We need the plate that closes the larger opening at the back of a robot's base and carries its connectors. 300 a year.

Measure across from the robot's centre plane and up from the floor. The opening runs from -226 to 38 and from 22 to 184. M6 threads in the casting stand at -241 and 42 across, 13 and 194 up. A second plate starts at 53; the casting ends at -250 and 207 up.

Connectors, as centre, cutout and M4 screw spacing:
- power: (-120, 103), 35 × 112, 32 × 130
- encoder: (-45, 103), 35 × 86, 32 × 103
- user: (-188, 152), 43 round, 39.7 square
- two M20 air unions: (-188, 103) and (-188, 64)

Fitters can't reach behind the plate once it is on. Plugs are pulled by hand, up to 200 N. The hall is dusty, with weld spatter. A foam gasket, 2.5 mm thick, lies between the plate and the casting; 1.6 mm washers round the M6 screws, also between the two, set its squeeze.

The plate has to hold five connectors in fixed places and take a pull of 200 N. Everything lies in one plane, so it is a flat laser blank of S235, painted, with no tooling of its own.

It measures 301 × 200 mm. That covers the opening and its screws and leaves a 2 mm gap to the next plate. Four 6.6 mm holes take the M6 screws.

Thickness is 4 mm. The weakest section runs through the power cutout and two of its screw holes, where 200 - 112 - 8 = 80 mm of height remains. A pull of 200 N midway between screws 283 mm apart gives 14.2 N m, and 14,200 / (80 × 4² / 6) = 67 MPa, well below the yield of 235.

The same thickness gives an M4 thread more than five turns. The twelve connector screws are therefore tapped straight into the plate, and nobody has to hold nuts behind it. The air unions pass through 20.5 mm holes. They do have lock nuts behind the plate, which are tightened before it goes on; to change a union, the plate comes off.

The part in CadQuery (millimetres):

```python
"""Connector plate."""

import cadquery as cq

CLEAR = {3: 3.4, 4: 4.5, 5: 5.5, 6: 6.6, 8: 9, 10: 11, 12: 13.5, 16: 17.5, 20: 22}

CORNERS = [(1, 1), (-1, 1), (-1, -1), (1, -1)]
BOX_HALF = 250
PLATE, PLATE_Z = 4, (4, 204)
CONNECTOR_PLATE_Y = (-BOX_HALF, 51)


def plate_points(span):
    return [(y, z) for y in (span[0] + 9, span[1] - 9) for z in (PLATE_Z[0] + 9, PLATE_Z[1] - 10)]


# A connector on the rear plate: at, holes, cutout, corner; each size is across and up.
POWER_SOCKET = ((-120, 103), (32, 130), (35, 112), 4)  # bulkhead housing 24B
ENCODER_SOCKET = ((-45, 103), (32, 103), (35, 86), 4)  # bulkhead housing 16B
USER_SOCKET = ((-188, 152), (39.7, 39.7), (43, 43), 21)  # MIL-DTL-5015, shell 28
AIR_PORTS = [(-188, 103), (-188, 64)]
AIR_HOLE = 20
SOCKETS = [POWER_SOCKET, ENCODER_SOCKET, USER_SOCKET]
SOCKET_TAP = 4
SOCKET_TAPS = [
    (at[0] + i * holes[0] / 2, at[1] + j * holes[1] / 2)
    for at, holes, cutout, corner in SOCKETS
    for i, j in CORNERS
]


def oblong(at, width, height, corner):
    """A rounded rectangular block, as thick as the plate."""
    return cq.Workplane("XY").center(*at).rect(width, height).extrude(PLATE).edges("|Z").fillet(corner)


def rear_plate(span):
    return (
        oblong((sum(span) / 2, sum(PLATE_Z) / 2), span[1] - span[0], PLATE_Z[1] - PLATE_Z[0], 3)
        .faces(">Z").workplane(origin=(0, 0, PLATE))
        .pushPoints(plate_points(span)).hole(CLEAR[6])
    )


def connector_plate():
    body = (
        rear_plate(CONNECTOR_PLATE_Y)
        .faces(">Z").workplane(origin=(0, 0, PLATE))
        .pushPoints(AIR_PORTS).hole(AIR_HOLE + 0.5)
        .faces(">Z").workplane(origin=(0, 0, PLATE))
        .pushPoints(SOCKET_TAPS).hole(SOCKET_TAP)
    )
    for at, holes, cutout, corner in SOCKETS:
        body = body.cut(oblong(at, *cutout, corner))
    return body


result = connector_plate()
```
